Teachers rearrange the equipment on a robot's base, so its deck must accept M6 fixings along lines 50 mm apart without new holes. Six pieces side by side cover a sheet steel top 780 mm wide and 1200 mm long. They end flush with one long side of it and stop 10 mm short of the other, where the conveyor station stands. This order is for the four without a cable port, or 240 a year. The sheet has 6.6 mm holes for each piece on that piece's centre line, 340 mm either side of its middle, and screws come up from below. Between supports the sheet is open for 600 mm. The deck may be up to 35 mm thick. The arm's pedestal is the worst load: 56 N m over fixings 124 mm apart lifts one pair with about 450 N. All six pieces together should weigh under 50 kg.

Fixings anywhere along a line mean T-slots, and slots come free with an extruded section. I saw slotted plate profile in 6063-T6, 200 × 32 mm, to 770 mm. Six widths make exactly 1200 mm.

Four slots with 8 mm mouths run along the top at 50 mm pitch. Each pedestal screw pulls about 225 N on lips 4.5 mm thick. Both long edges have a slot too.

Hollow chambers bring the section to roughly 2900 mm², so a plank weighs about 6 kg and six weigh 36 kg. Solid plate of that size would weigh 13 kg a piece and break the mass limit.

The middle chamber starts 15 mm above the underside. The two M6 threads for the base screws sit below it, 45 mm from the ends, and so get 15 mm of solid metal. Sawn ends are brushed to a 0.3 mm chamfer, since hands reach them.

The part in FreeCAD (millimetres):

```python
"""Deck plank. z runs along it from one end, x across it from its centre line, and y up from its underside, which lies on the sheet."""

import FreeCAD as App
import Part
from FreeCAD import Vector

Y, Z = Vector(0, 1, 0), Vector(0, 0, 1)
EDGE_BREAK = 0.3  # brushed onto the cut edges of panels and planks, which are too large to tumble
SLOTS = {30: (8, 2.2, 16.5, 9), 40: (8, 4.5, 20, 12)}  # mouth, lip, room and depth by profile size


def rectangle_rounded(width, height, radius, center):
    x, y = width / 2 - radius, height / 2 - radius
    corners = [(x, y, 0), (-x, y, 90), (-x, -y, 180), (x, -y, 270)]
    arcs = [Part.makeCircle(radius, center + Vector(cx, cy, 0), Z, a, a + 90) for cx, cy, a in corners]
    edges = []
    for arc, following in zip(arcs, arcs[1:] + arcs[:1]):
        edges += [arc, Part.makeLine(arc.Vertexes[-1].Point, following.Vertexes[0].Point)]
    return Part.Face(Part.Wire(edges))


def t_slot(slot):
    """The section of a T-slot that opens toward +y at the origin."""
    mouth, lip, room, depth = slot
    side = [(mouth / 2, 1), (mouth / 2, -lip), (room / 2, -lip), (room / 2, -lip - 0.35 * (depth - lip)),
            (mouth / 2 - 0.3, -depth)]
    points = [Vector(-x, y, 0) for x, y in side] + [Vector(x, y, 0) for x, y in side[::-1]]
    return Part.Face(Part.makePolygon(points + points[:1]))


DECK_W, DECK_T, PLANK_W, DECK_PITCH = 770, 32, 200, 50
DECK_SCREWS = [Vector(0, 0, DECK_W / 2 + z) for z in (-340, 340)]


def plank_section():
    outline = rectangle_rounded(PLANK_W, DECK_T, 1.5, Vector(0, DECK_T / 2, 0))
    cuts = [rectangle_rounded(24, DECK_T - 6, 2, Vector(x, DECK_T / 2, 0)) for x in (-DECK_PITCH, DECK_PITCH)]
    for k in (-1.5, -0.5, 0.5, 1.5):
        cuts.append(t_slot(SLOTS[40]).translated(Vector(k * DECK_PITCH, DECK_T, 0)))
        cuts.append(rectangle_rounded(20, 14, 2, Vector(k * DECK_PITCH, 10, 0)))
    for side in (-1, 1):
        slot = t_slot(SLOTS[30]).rotated(Vector(0, 0, 0), Z, -90 * side)
        cuts.append(slot.translated(Vector(side * PLANK_W / 2, DECK_T / 2, 0)))
    cuts.append(rectangle_rounded(22, 14, 2, Vector(0, 22, 0)))
    return outline.cut(cuts).Faces[0]


def plank_holes():
    # M6 threads, open into the middle chamber
    return [Part.makeCylinder(6 / 2, 15.5, place, Y) for place in DECK_SCREWS]


plank = plank_section().extrude(Vector(0, 0, DECK_W))
end_edges = [e for e in plank.Edges if e.BoundBox.ZLength < 1]
plank = plank.makeChamfer(EDGE_BREAK, end_edges)
plank = plank.cut(plank_holes())

result = plank
Part.show(result)
```
